- Base of a robot vacuum, 3.5 kg loaded; wet floors; 100,000 a year.
- Datum: floor under centre, front −y, mm.
- Wheel modules: axles y 2, x ±107; wells x 95.7–132.4, y −44 to 37.5; flanges z 24, screws (±138.6, 28), (±137.8, −3), (±91.5, −60).
- Caster: y −115.8, 4 mm stem.
- Side-brush gearmotor: (−98, −90).
- Brush unit: opening x −89 to 91, y −20 to 39; pivots x ±74, y 46, z 28.
- Battery 43×43×73 at (−35, −60), from below.
- Board and scanner, z 62: (±58, −116), (±66, −84), (±66, −42), (±66, −67).
- Top shell: radius 161.4, seam z 24; screws (±48, −133), (±82, −63), (±143, −17), (±75, 130).
- Bumper: 3 mm travel, 4 mm pegs (±148.6, −4).
- Tank below from y 42, top z 20.8; bin above, floor z 24.1; fan (98, 78), z 38.
- Battery door: x −59 to −3, y −108 to −23.8; two tongues at its −x edge, screws (−8, −89), (−8, −41).
- Sensors, angles from +x: cliff, radius 144.5 at 208.5°, 270°, 331.5°; wall, radius 148 at 220°, 270°, z 47.
- Switches: bumper, radius 146.1 at 241°, 299°; wheel drop (±110, −60.4); bin (−60.9, 68).
- Water: pump screws (−111, 72), (−85, 72); valve (−78, 108); outlets x ±12, ±52, y 48.5. Speaker (−125, 57).

Wheels, brush, bin and board all have to agree in position, so I make one piece of them: an ABS injection moulding. The underside is formed by the cavity, and the posts and tall walls stand up from the floor with about 0.6° of draft, so that they leave the core.

The floor is 2 mm thick, from z 14 to 16. Over the tank it steps up to z 21–23, which leaves the tank its room below, and two low rails carry the bin above. The large openings weaken the floor, so the walls round them have to stiffen it. The battery stands in a box with walls of 1.4 to 1.8 mm. Open above only for the plug, it also keeps most floor water away from the electronics. It isn't tight: what creeps past the door can run through the two 10.8 mm slots for the door's tongues onto the robot's floor, well below the board, but the drop switch at x −110 stands only 1 mm above that floor. Each slot must therefore get a rib round its inner end, 4 mm high, joined to the wall round the door and with its inner face at x −64, clear of the tongue's tip at −62.2; the water then runs back out through the slot. Behind the door, beside the box, some 9 mm of that wall is drawn only 0.01 mm thick and won't fill. There it must run on to y −22, which makes it 1.4 mm. Ribs cross the open floor beside it, and a curved wall up to z 58 stands behind the bumper.

The shell's screws go in from below through hollow posts and bear on 2 mm seats at z 60, so none shows on top. Board and scanner posts are bored for M3 inserts, because those units may come out for repair.

The model, in CadQuery:

```python
"""Chassis."""

import math
import cadquery as cq

WALL = 2
THIN = 1.8
DRAFT = 0.6
SCREW = {"pilot": 2.3, "clear": 3.2, "boss": 6.2}  # thread-forming 2.9
SMALL = {"pilot": 1.7, "clear": 2.5, "boss": 4.6}  # thread-forming 2.2
INSERT_D, INSERT_BOSS = 4, 7.4  # M3 heat-set insert
BODY_R = 161.4
UNDER_Z = 14
FLOOR_Z = 16
SEAM_Z = 24
SKIRT_Z = 19.5
SHELL_START = 11
BUMPER_TRAVEL = 3
FRONT_WALL_R = 150.5
SHELL_SCREWS = [(s * x, y) for x, y in ((48, -133), (82, -63), (143, -17), (75, 130)) for s in (1, -1)]
CLIFF_R, CLIFF_ANGLES = 144.5, (270, 331.5, 208.5)
LABEL = (1, 59, -90, -27)
REAR_LIP_R, REAR_LIPS = 165, ((68, 84), (96, 112))  # on the chassis' rim above the tank; their angles
DOOR, DOOR_SCREWS = (-59, -3, -108, -23.8), [(-8, -89), (-8, -41)]
BOARD_Z = 62
BOARD_POSTS = [(s * x, y) for x, y in ((58, -116), (66, -84)) for s in (1, -1)]
SCANNER_POSTS = [(s * 66, y) for y in (-42, -67) for s in (1, -1)]
BAY = (-57.4, -13.4, -97.5, -23.4)
BAY_TOP = 60.2
LEAD_POCKET, BATTERY_SOCKET = (-54, -28, -106.3), (-41, -101.5)  # the pack's plug goes up into the underside of the main board
DOOR_TONGUES = (-97, -54.5)
TONGUE_W = 10
SPRING_X, SPRING_Z, SPRING_SEATS = 24, 27.2, (-156, -135)
PEG, PEG_D, PEG_PLAY = (148.6, -4), 4, (2.4, 1.3)  # a push from the side moves the bumper so far across and back
BUMP_ANGLES = (299, 241)
BUMP_R = 146.1
EYE_ANGLES, EYE_Z = (270, 220), 47
BIN_X = 55
BIN_Z = (24.1, 60.2)
FAN_Z = 38
FAN_SCREWS, DUCT_SCREWS = [(84, 112), (132.5, 71)], [(75, 100.5), (119.5, 78)]
PUMP_SCREWS = [(-111, 72), (-85, 72)]
VALVE = (-78, 108)
SPEAKER = (-125, 57)
WATER_Y, WATER_HOLES = 48.5, [(-52, 1.8), (-12, 1.2), (12, 1.2), (52, 1.8)]
TANK_CLIP = (104, 108)
TANK_CATCH = 33
WELL_X, WELL_STEP, WELL_Y = (95.7, 132.4), (119, 21), (-44, 37.5)
PIVOT = (-46, 29)
DROP_SWITCH = (110, -60.4, 17)
CARRIER_SCREWS = [(138.6, 28), (137.8, -3), (91.5, -60)]
COIL_R = 5.2
COIL_WIRE = 1.6
TOE, TOE_Z = (94.8, 98.5, -65.5, -57), PIVOT[1] - COIL_R - COIL_WIRE / 2  # the wheel carrier's ledge under the fixed leg of the wheel's spring
CASTER_Y = -115.8
CASTER_WELL_R = 22.5
STEM_D = 4
BRUSH = (-98, -90)
BRUSH_SCREWS = [(-100, -71), (-80, -82)]
GUARD = (-89, 91, -20, 39)
LATCH_X = (-71, 75)
LATCH_POCKET_Z = 24.9
FLOAT_X = 74
TANK_X = 138
TANK_Y = 42


def group(*parts):
    """Puts the solids of several parts on one stack."""
    return cq.Workplane().newObject([solid for part in parts for solid in part.vals()])


def placed(part, place):
    return cq.Workplane(obj=part.val().moved(place))


def polar(r, angle, x=0, y=0):
    return x + r * math.cos(math.radians(angle)), y + r * math.sin(math.radians(angle))


def lean(height, draft=DRAFT):
    return abs(height) * math.tan(math.radians(draft))


def block(x0, x1, y0, y1, z0, z1, r=0, draft=DRAFT, corners=None):
    """A block that has its true size at z0 and narrows by the draft toward z1."""
    sketch = cq.Sketch().rect(abs(x1 - x0), abs(y1 - y0))
    if r:
        sketch = sketch.vertices(corners).fillet(r).reset()
    plane = cq.Plane(((x0 + x1) / 2, (y0 + y1) / 2, z0), (1, 0, 0), (0, 0, z1 - z0))
    return cq.Workplane(plane).placeSketch(sketch).extrude(abs(z1 - z0), taper=draft)


def box(x0, x1, y0, y1, z0, z1, r=0):
    return block(x0, x1, y0, y1, z0, z1, r, 0)


def post(x, y, d, z0, z1):
    """A drafted round post, d across at z0."""
    return cq.Workplane(obj=cq.Solid.makeCone(d / 2, d / 2 - lean(z1 - z0), abs(z1 - z0), cq.Vector(x, y, z0), cq.Vector(0, 0, z1 - z0)))


def boss(x, y, d, z0, z1):
    """A drafted round post, d across at its tip z1."""
    return post(x, y, d + 2 * lean(z1 - z0), z0, z1)


def pin(x, y, d, z0, z1):
    return cq.Workplane("XY", origin=(x, y, min(z0, z1))).circle(d / 2).extrude(abs(z1 - z0))


def turned(profile, x=0, y=0):
    """Revolves a profile of (radius, z) about the upright through x, y."""
    return cq.Workplane("YZ", origin=(x, y, 0)).polyline(profile).close().revolve(360, (0, 0, 0), (0, 1, 0))


def insert_hole(x, y, top, floor):
    """Straight for the insert, and cored on down with draft."""
    return pin(x, y, INSERT_D - 0.05, top - 4.5, top + 1).union(post(x, y, INSERT_D - 0.05, top - 4.5, floor))


def radial(angle, r=0, z=0):
    """A place on the rim whose y points outward."""
    return cq.Location(cq.Vector(*polar(r, angle), z), cq.Vector(0, 0, 1), angle - 90)


def switch_pegs(place):
    return [placed(pin(x, 0, 1.94, -0.5, 3), place) for x in (-3.25, 3.25)]


BUMP_SWITCHES = [radial(a, BUMP_R, SEAM_Z) for a in BUMP_ANGLES]
DROP_SWITCHES = [cq.Location(cq.Vector(s * DROP_SWITCH[0], *DROP_SWITCH[1:])) for s in (1, -1)]
BIN_SWITCH = cq.Location(cq.Vector(-BIN_X - 5.9, 68, 25), cq.Vector(0, 0, 1), -90)


def tank_recess(grow=0):
    return block(-TANK_X - 0.6 - grow, TANK_X + 0.6 + grow, TANK_Y - 0.5 - grow, 200, UNDER_Z - 1, 21 + grow)


def latch_pocket(x, grow=0):
    return block(x - 9.5 - grow, x + 9.5 + grow, -36 - grow, -26.5, UNDER_Z, LATCH_POCKET_Z + grow, r=8 + grow, corners="<Y")


def spring_window(side):
    """A bumper spring goes in through the front wall, whose lintel keeps it in its trough."""
    return block(side * SPRING_X - 4.8, side * SPRING_X + 4.8, -160, -144.6, 21.9, SPRING_Z + 3.6)


def peg_window(side):
    """Lets the bumper go back or aside."""
    aside, back = PEG_PLAY
    return (
        cq.Workplane("XY", origin=(side * PEG[0], PEG[1], 21.9))
        .polyline([(0, 0), (aside, back), (0, BUMPER_TRAVEL), (-aside, back)])
        .close()
        .offset2D(PEG_D / 2)
        .extrude(25 - 21.9)
    )


def lead_pocket(grow=0):
    x0, x1, y0 = LEAD_POCKET
    return block(x0 - grow, x1 + grow, y0 - grow, BAY[2] + 3, 15 if grow else 18, BAY_TOP + grow, r=2)


def rear_lip(start, end):
    inner, middle = BODY_R - 1.5, (start + end) / 2
    return (
        cq.Workplane("XY", origin=(0, 0, 21.2))
        .moveTo(*polar(inner, start))
        .threePointArc(polar(inner, middle), polar(inner, end))
        .lineTo(*polar(REAR_LIP_R, end))
        .threePointArc(polar(REAR_LIP_R, middle), polar(REAR_LIP_R, start))
        .close()
        .extrude(23 - 21.2)
    )


chassis_skin = (
    turned([(0, UNDER_Z), (150, UNDER_Z), (BODY_R - 0.1, SKIRT_Z), (BODY_R, SEAM_Z), (0, SEAM_Z)])
    .intersect(block(-200, 200, SHELL_START, 200, SEAM_Z, UNDER_Z))
    .union(turned([(0, UNDER_Z), (138, UNDER_Z), (142.6, 18.6), (143, 22), (FRONT_WALL_R, 22), (FRONT_WALL_R, SEAM_Z), (0, SEAM_Z)]))
    .union(group(*[box(s * 144, s * 155.2, -8.5, SHELL_START + 1, 22, SEAM_Z) for s in (1, -1)]))  # ledges for the bumper's pegs
    .cut(tank_recess())
)

front, back = WELL_Y
room = (
    turned([(0, FLOOR_Z), (149.5, FLOOR_Z), (159.2, 20.8), (159.3, 25), (0, 25)])
    .intersect(block(-200, 200, SHELL_START + WALL, 200, 25, UNDER_Z))
    .union(turned([(0, FLOOR_Z), (137.2, FLOOR_Z), (140.6, 19.4), (141, 25), (0, 25)]))
    .cut(tank_recess(WALL))
)

# behind the bumper
wall = (
    turned([(FRONT_WALL_R - 2.2, SEAM_Z), (FRONT_WALL_R, SEAM_Z), (FRONT_WALL_R - 0.4, 58), (FRONT_WALL_R - 1.8, 58)])
    .intersect(block(-200, 200, -200, -28, SEAM_Z, 60))
    .cut(group(*[spring_window(s) for s in (1, -1)]))
    .cut(group(
        *[placed(block(-9, 9, 140, 160, 60, SEAM_Z), radial(a)) for a in BUMP_ANGLES],
        *[placed(block(-8, 8, 140, 160, 60, EYE_Z), radial(a)) for a in EYE_ANGLES],
    ))
)

# what stands in the sloping rim
caster_web = block(-0.8, 0.8, 3, 16, 26, 39).intersect(
    cq.Workplane("YZ", origin=(-1, 0, 0)).polyline([(3, 26), (15.5, 26), (15.5, 27), (3, 38)]).close().extrude(2)
)
rim_parts = (
    cq.Workplane()
    .union(group(*[boss(x, y, 9.4, UNDER_Z, BOARD_Z) for x, y in SHELL_SCREWS], post(*BRUSH, 35, UNDER_Z, 19)))
    .union(group(*[block(s * (WELL_X[0] - WALL), s * WELL_X[0], front, back + 3, 15, SEAM_Z) for s in (1, -1)]))
    .union(group(*[block(s * WELL_X[1], s * (WELL_X[1] + WALL), front, back + 3, 15, SEAM_Z) for s in (1, -1)]))
    .union(group(*[boss(s * x, y, SCREW["boss"], 15, SEAM_Z) for x, y in CARRIER_SCREWS for s in (1, -1)]))
    .union(group(*[block(s * (WELL_X[1] + 1), s * (x - 2), y - 2.2, y + 2.2, 15, SEAM_Z) for x, y in CARRIER_SCREWS[:2] for s in (1, -1)]))
    .union(group(*[
        block(s * SPRING_X - 5.2, s * SPRING_X + 5.2, -144, SPRING_SEATS[1] + WALL, 15, 32)
        .cut(block(s * SPRING_X - 3.5, s * SPRING_X + 3.5, -150, SPRING_SEATS[1], 32, 15))
        for s in (1, -1)
    ]))
    .union(group(
        turned([(0, UNDER_Z), (CASTER_WELL_R + 1.7, UNDER_Z), (CASTER_WELL_R + 1.5, 18.8), (16, 27), (0, 27)], 0, CASTER_Y),
        boss(0, CASTER_Y, 8, 26, 39),
    ))
    .union(group(*[placed(caster_web, cq.Location(cq.Vector(0, CASTER_Y, 0)) * radial(a)) for a in (45, 135, 225, 315)]))
    .intersect(chassis_skin.union(pin(0, 0, 320, 23, 70)))
)

bay = (
    block(BAY[0] - THIN, BAY[1] + THIN, BAY[2] - THIN, BAY[3] + 1.4, 15, BAY_TOP + 1.6, r=2)
    .union(group(lead_pocket(1.6), block(DOOR[0] - WALL, DOOR[1] + WALL, DOOR[2] - WALL, BAY[3], 15, 20.2)))
    .union(group(*[boss(x, y, SCREW["boss"] + 1.6, 19, 28) for x, y in DOOR_SCREWS]))
)

cliffs = [radial(a, CLIFF_R) for a in CLIFF_ANGLES]
chassis = (
    chassis_skin.cut(room)
    .union(group(wall, rim_parts, bay, *[latch_pocket(x, THIN) for x in LATCH_X]))
    .union(group(*[rear_lip(*ends) for ends in REAR_LIPS]))
    .cut(group(
        block(DOOR[0] - 0.2, DOOR[1] + 0.2, DOOR[2] - 0.2, BAY[3], UNDER_Z, 18.2).cut(post(0, CASTER_Y, 2 * CASTER_WELL_R + 3.4, 13, 19)),
        block(*BAY, 18, BAY_TOP, r=2),
        lead_pocket(),
    ))
    .cut(group(*[block(DOOR[0] - WALL - 1, DOOR[0] + 0.2, y - TONGUE_W / 2 - 0.4, y + TONGUE_W / 2 + 0.4, 21, FLOOR_Z) for y in DOOR_TONGUES]))
    .union(group(*[placed(block(-14.4, 14.4, -5.3, 5.3, 23, z, r=3), at) for at in cliffs for z in (15.5, 30)]))
)

# Posts, seats and guides
float_notch = (
    cq.Workplane("YZ", origin=(FLOAT_X - 3, 0, 0))
    .polyline([(43.7, 31), (43.85, 26), (48.15, 26), (48.3, 31)])
    .close()
    .extrude(6)
    .edges("|X and <Z")
    .fillet(1.5)
)
chassis = (
    chassis.union(group(
        *[boss(x, y, INSERT_BOSS, 15, BOARD_Z) for x, y in BOARD_POSTS + SCANNER_POSTS],
        *[boss(x, y, SCREW["boss"], 15, 27) for x, y in BRUSH_SCREWS],
    ))
    .union(block(-4, 4, -103.3, -100.7, 26.5, BOARD_Z))  # bears the board under the button
    .union(group(
        *[placed(box(-6, 6, -1.4, 1.4, -2, 0), at) for at in DROP_SWITCHES],
        *[block(s * 96.2, s * 98.2, TOE[2] + 0.5, TOE[3] - 0.5, 15, TOE_Z - WALL) for s in (1, -1)],
        placed(box(-6, 6, -1.4, 1.4, -2.5, 0), BIN_SWITCH),
    ))
    .union(group(*[peg for at in (*BUMP_SWITCHES, *DROP_SWITCHES, BIN_SWITCH) for peg in switch_pegs(at)]))
    .union(group(
        *[block(s * (FLOAT_X - 1.5), s * (FLOAT_X + 1.5), 41.6, 52, 22, 30.2) for s in (1, -1)],
        *[boss(s * FLOAT_X, 53, SMALL["boss"], 22, 30.2) for s in (1, -1)],
    ))
    .cut(group(float_notch, float_notch.mirror("YZ")))
    .union(group(
        *[box(s * 40 - 1, s * 40 + 1, 54, 150, 22, BIN_Z[0] - 0.1) for s in (1, -1)],
        block(-BIN_X - 2, -BIN_X + 0.25, 80, 144, 22, 44),
        block(BIN_X - 0.25, BIN_X + 2, 133, 144, 22, 44),
    ))
    .union(block(BIN_X + 1.85, BIN_X + 3.5, 66.2, 125.8, 22, 29))  # sill behind the duct's gasket
    .union(group(
        *[boss(x, y, SCREW["boss"], 22, FAN_Z) for x, y in FAN_SCREWS],
        *[boss(x, y, SMALL["boss"], 22, 29) for x, y in DUCT_SCREWS + PUMP_SCREWS],
    ))
    .union(group(
        post(*SPEAKER, 27.6, 22, 28).cut(post(*SPEAKER, 24, 28, 23)),
        *[block(s * (TANK_CLIP[0] + 0.1), s * (TANK_CLIP[0] + 2.1), TANK_CLIP[1] - 5, TANK_CLIP[1] + 5, 22, TANK_CATCH) for s in (1, -1)],
    ))
    .union(group(*[post(x, WATER_Y, 3.8, 21.5, 18.5) for x, d in WATER_HOLES]))  # nipples that drip into the tank's tubes
    .union(group(
        *[block(-2, 88, y - 0.7, y + 0.7, 15, 23) for y in (-52, -76)],
        *[block(x - 0.7, x + 0.7, -112, -28, 15, 23) for x in (16, 52)],
    ))  # floor ribs
)

# Wells, openings and holes
wheel_well = (
    cq.Workplane("XY", origin=(0, 0, 13))
    .polyline([
        (WELL_X[0], front),
        (WELL_X[1], front),
        (WELL_X[1], WELL_STEP[1]),
        (WELL_STEP[0], WELL_STEP[1]),
        (WELL_STEP[0], back),
        (WELL_X[0], back),
    ])
    .close()
    .extrude(FLOOR_Z + 0.5 - 13)
    .edges("|Z").edges(">X").edges(">Y")
    .fillet(4)
    .edges("|Z and <Y")
    .fillet(2)
)
chassis = (
    chassis.cut(group(
        turned([(0, 13), (CASTER_WELL_R, 13), (CASTER_WELL_R - 0.25, 18.1), (15.2, 25.2), (0, 25.2)], 0, CASTER_Y),
        pin(0, CASTER_Y, STEM_D + 0.15, 20, 40),
    ))
    .cut(group(wheel_well, wheel_well.mirror("YZ")))
    .cut(group(
        box(GUARD[0] - 0.6, GUARD[1] + 0.6, BAY[3] + 1.4, GUARD[3] + 0.4, 13, FLOOR_Z + 0.5),
        *[latch_pocket(x) for x in LATCH_X],
        *[box(x - 9.5, x + 9.5, -27, -20, 13, FLOOR_Z + 0.5) for x in LATCH_X],
    ))
    .cut(group(
        *[placed(block(-13.1, 13.1, -3.9, 3.9, 60, 15, r=2.4), at) for at in cliffs],
        post(*BRUSH, 31.2, 13, 17),
        pin(*BRUSH, 10.3, 16, 20),
    ))
    .cut(group(
        box(*LABEL, 13, UNDER_Z + 0.3, r=5),
        turned([(0, 13), (38, 13), (37, UNDER_Z), (30, UNDER_Z + 0.5), (0, UNDER_Z + 0.5)], *BRUSH),
    ))
    .cut(group(
        *[post(x, y, 7, 13, BOARD_Z - WALL) for x, y in SHELL_SCREWS],
        *[pin(x, y, SCREW["clear"], 55, 63) for x, y in SHELL_SCREWS],
    ))
    .cut(group(*[insert_hole(x, y, BOARD_Z, 17.5) for x, y in BOARD_POSTS + SCANNER_POSTS]))
    .cut(group(
        *[pin(s * x, y, SCREW["pilot"], 15.7, 25) for x, y in CARRIER_SCREWS for s in (1, -1)],
        *[pin(x, y, SCREW["pilot"], 17, 26.6) for x, y in DOOR_SCREWS],
    ))
    .cut(group(
        *[pin(x, y, SCREW["pilot"], 16, 28) for x, y in BRUSH_SCREWS],
        *[pin(x, y, SCREW["pilot"], 23, 39) for x, y in FAN_SCREWS],
    ))
    .cut(group(*[pin(x, y, SMALL["pilot"], 23, 31) for x, y in DUCT_SCREWS + PUMP_SCREWS + [(FLOAT_X, 53), (-FLOAT_X, 53)]]))
    .cut(group(
        *[pin(x, WATER_Y, d, 18, 24) for x, d in WATER_HOLES],
        pin(*VALVE, 8.1, 20, 24),
        box(-7.5, 7.5, -4.2, 3.4, 58, 62).translate((*BATTERY_SOCKET, 0)),
    ))
    .cut(group(*[
        box(s * (TANK_CLIP[0] - 2.8), s * (TANK_CLIP[0] + 0.1), TANK_CLIP[1] - 4.3, TANK_CLIP[1] + 4.3, 20, 23.5)
        for s in (1, -1)
    ]))
    .cut(group(*[way(s) for way in (peg_window, spring_window) for s in (1, -1)]))
)

result = chassis
```
